- A loose ring that takes up end room beside a small gear turning on a fixed pin, and keeps its wheel off the housing.
- Pin: hardened and ground, 3 mm.
- Housing side: a flat aluminium pad about 5.6 mm across.
- Gear side: a hardened steel end face, flat from 3.5 mm diameter out to 4.4 mm on the smallest gear and 5.4 on the largest. The wheel's own face starts at 5.5 mm or more and should not be touched.
- Free length between pad and gear: 1.5 mm on two of the pins, 1.4 on the third. The gear should keep 0.2 to 0.3 mm of end play everywhere.
- Up to 1,950 rpm, both ways, in grease. Straight teeth, so hardly any thrust.
- Three in each product: 150,000 a year.

One length has to serve all three places. At 1.2 mm it leaves 0.3 mm of play in the 1.5 mm gaps and 0.2 mm in the 1.4 mm gap, so assembly handles a single part.

Brass runs well against a hardened steel face with little grease, and free-cutting C360 turns quickly from bar, which matters at 150,000 a year.

The outside is 5 mm. That covers the smallest gear's end face, stays on the pad and keeps inside the 5.5 mm where the wheel begins. The 3.1 mm bore drops over the pin with 0.1 mm to spare; it locates nothing, so it needs no closer fit. The edges of one end have 0.2 mm chamfers.

The model, in build123d:

```python
"""Collar."""

from build123d import *

SMALL_LEAD = 0.2
COLLAR, COLLAR_BORE, COLLAR_LENGTH = 5, 3.1, 1.2
BOTTOM = (Align.CENTER, Align.CENTER, Align.MIN)

with BuildPart() as collar:
    Cylinder(COLLAR / 2, COLLAR_LENGTH, align=BOTTOM)
    Hole(COLLAR_BORE / 2)
    chamfer(collar.edges().group_by(Axis.Z)[-1], SMALL_LEAD)

result = collar.part
```
